One radial wire of a table fan's rear guard. There are 120 in each fan, 12 million a year. Distances are from the fan's axis and from the plane where the front and rear guards meet.

- Welded to the front face of a centre plate, 60 mm in radius, 57.5 mm behind the plane.
- Welded to a 3 mm ring of 175 mm radius, 43.9 mm behind the plane; the ring lies on the blades' side.
- Welded inside a 3 mm rim ring of 211.5 mm radius, 1.5 mm behind the plane. It must not cross the plane.
- Blades sweep a 373 mm circle, as far as 19 mm behind the plane. Keep at least 15 mm clear.
- Gaps between neighbours: 12 mm at most.
- A hand may push the rim back with 50 N; the wires near it must not stay bent.
- Visible, white, indoors.

The wire is 1.6 mm, cut and bent before welding, and powder coated with the finished guard. At the rim, 120 of them leave 9.4 mm gaps.

I estimate 300 MPa in the most loaded wires under the 50 N push. Plain mild steel yields at about 235 MPa, so I use S355. The margin is thin and needs a test.

Its shape follows its three welds. A flat from 50 to 62 mm radius lies on the plate. A shallow crown of about 600 mm radius then passes just behind the middle ring. A 40 mm bend turns the wire forward to 82 degrees, and a straight tail of about 12 mm lies against the inside of the rim ring. The tail ends 0.4 mm short of the meeting plane, so the two guards' rims can close on each other.

The knee stays about 20 mm outside the blades' tips. I let crossed wires sink 0.28 mm into each other at the welds and set the bends to suit.

CAD program (OpenSCAD, mm):

```openscad
// Rear spoke.

$fn = 96;

MOUNT = 32;
SPOKE_D = 1.6;
RIM_WIRE = 3;
RIM_R = 211.5;
RIM_AT = 91;
SPOKE_BEND = 40;
TAIL_ANGLE = 82;
// crossed wires sink into each other as they are welded, and spokes end short of the rim's plane
SET_DOWN = 0.28;
SPOKE_END = 0.4;
REAR_PLATE_T = 1.5;
REAR_DOME = [50, 62, 11, RIM_AT - MOUNT - REAR_PLATE_T - SPOKE_D / 2];  // inner, flat, angle, depth

eps = 0.01;

// The crown is as flat as brings the spoke's tail against the inside of the rim ring.
function crown_radius(dome) =
    let (
        flat = dome[1], angle = dome[2], depth = dome[3],
        tail = TAIL_ANGLE, knee = TAIL_ANGLE - angle,
        reach = (RIM_R - flat) * sin(tail) + (RIM_WIRE / 2 - depth) * cos(tail)
            - (RIM_WIRE + SPOKE_D) / 2 + SET_DOWN
    )
    (reach - SPOKE_BEND * (1 - cos(knee))) / (cos(knee) - cos(tail));

function spoke_tail(dome) =
    let (crown = dome[2], depth = dome[3], tail = TAIL_ANGLE)
    (depth - SPOKE_END - crown_radius(dome) * (1 - cos(crown))
        - SPOKE_BEND * (cos(crown) - cos(tail))) / sin(tail);

// Wire bent about the origin in the XZ plane, its slope going from one angle to the other.
module bend(r, from, to, facets) {
    rotate([90, 0, 0])
        rotate(90 - to)
            rotate_extrude(angle = to - from + eps, $fn = facets)
                translate([r, 0])
                    circle(d = SPOKE_D, $fn = 96);
}

module spoke(dome) {
    inner = dome[0];
    flat = dome[1];
    crown = dome[2];
    depth = dome[3];
    tail = TAIL_ANGLE;
    crown_r = crown_radius(dome);

    translate([inner, 0, depth])
        rotate([0, 90, 0])
            cylinder(d = SPOKE_D, h = flat - inner);

    translate([flat, 0, depth - crown_r]) {
        bend(crown_r, 0, crown, 720);

        translate((crown_r - SPOKE_BEND) * [sin(crown), 0, cos(crown)]) {
            bend(SPOKE_BEND, crown, tail, 192);

            translate(SPOKE_BEND * [sin(tail), 0, cos(tail)])
                rotate([0, 90 + tail, 0])
                    translate([0, 0, -eps])
                        cylinder(d = SPOKE_D, h = spoke_tail(dome) + eps);
        }
    }
}

spoke(REAR_DOME);
```
